When a hand winch is spooled out without load, the loose turns tend to spring off the drum. This part holds them down.

All positions are from the drum's axis.
- The rope lies between two wheels 26.5 mm apart. Its outside radius is 31.8 mm on a full drum and 19.8 mm with one layer left.
- The rope leaves over the top of the drum, which must stay open.
- The part sits on a flat sheet floor 41 mm below the axis. Two 4 mm rivets hold it, directly under the axis and 5 mm either side of the middle of the drum's width.
- It must stay within 40 mm of the axis to front and rear, as a pawl works beyond that.
- It must press on the rope from full drum to first layer, without catching on the strands.
- Rain, mud and occasional oil; 60,000 a year.

The rope's radius changes by 12 mm, so the part has to be a spring that follows it. I make it a U of 0.3 mm hard spring strip, formed in a progressive die and blackened.

It is 22 mm wide, which leaves 2.25 mm to each wheel. The floor carries two 4.2 mm rivet holes. From there the two leaves rise at 77 degrees and just touch the full drum. The die bends them further in than that, so that they still press when only one layer is left.

Each leaf is 44 mm long and touches the full drum about 34 mm up. A further 5 mm turns outward by 35 degrees, so the strands meet a smooth bend and not a cut edge. The tips end about 5 mm above the axis, which leaves the top free for the rope. At 37 mm from the axis they also keep clear of the pawl. The folds have a 3 mm inside radius.

CAD program (CadQuery, mm):

```python
"""Keeper."""

from math import cos, radians, sin, tan
import cadquery as cq

RIVET_D = 4
RIVET_PLAY = 0.2
GUARD_FLOOR = -41
CORE_D = 30
ROPE_D = 4.8
ROPE_LAYERS = 4
ROPE_RISE = 4
LAYER_RADII = [(CORE_D + ROPE_D) / 2 + i * ROPE_RISE for i in range(ROPE_LAYERS)]
ROPE_R = LAYER_RADII[-1]
KEEPER_T, KEEPER_W, KEEPER_BEND_R, KEEPER_ANGLE, KEEPER_LEAF, KEEPER_LIP, KEEPER_FLARE = 0.3, 22, 3, 77, 44, 5, 35  # keeps slack turns on the drum
KEEPER_RIVET_Z = 5


def polar(r, angle, about=(0, 0)):
    return about[0] + r * cos(radians(angle)), about[1] + r * sin(radians(angle))


def strip(path, thickness, radius):
    """The section of a strip bent along its mid-line, with that inside radius."""
    section = cq.Workplane("XY")
    # up the left side of the path, then back along the other side
    for way in (path, path[::-1]):
        points = [cq.Vector(x, y) for x, y in way]
        runs = [(b - a).normalized() for a, b in zip(points, points[1:])]
        sides = [cq.Vector(-u.y, u.x) * (thickness / 2) for u in runs]
        start, end = points[0] + sides[0], points[-1] + sides[-1]
        if section.ctx.pendingEdges:
            section = section.lineTo(start.x, start.y)
        else:
            section = section.moveTo(start.x, start.y)
        for i, corner in enumerate(points[1:-1]):
            setback = (radius + thickness / 2) * tan(runs[i].getAngle(runs[i + 1]) / 2)
            a = corner - runs[i] * setback + sides[i]
            b = corner + runs[i + 1] * setback + sides[i + 1]
            section = section.lineTo(a.x, a.y).tangentArcPoint((b.x, b.y), relative=False)
        section = section.lineTo(end.x, end.y)
    return section.close()


def keeper_path():
    """A spring U on the guard's floor; its long leaves follow the rope down to the first layer."""
    floor, reach = GUARD_FLOOR + KEEPER_T / 2, ROPE_R + ROPE_D / 2 + KEEPER_T / 2
    foot = ((reach + floor * cos(radians(KEEPER_ANGLE))) / sin(radians(KEEPER_ANGLE)), floor)
    knee = polar(KEEPER_LEAF, KEEPER_ANGLE, foot)
    half = [foot, knee, polar(KEEPER_LIP, KEEPER_ANGLE - KEEPER_FLARE, knee)]
    return [(-x, y) for x, y in half[::-1]] + half


rivet_holes = (
    cq.Workplane("XZ")
    .pushPoints([(0, KEEPER_RIVET_Z), (0, -KEEPER_RIVET_Z)])
    .circle((RIVET_D + RIVET_PLAY) / 2)
    .extrude(-2 * GUARD_FLOOR)
)

keeper = (
    strip(keeper_path(), KEEPER_T, KEEPER_BEND_R)
    .extrude(KEEPER_W / 2, both=True)
    .cut(rivet_holes)
)

result = keeper
```
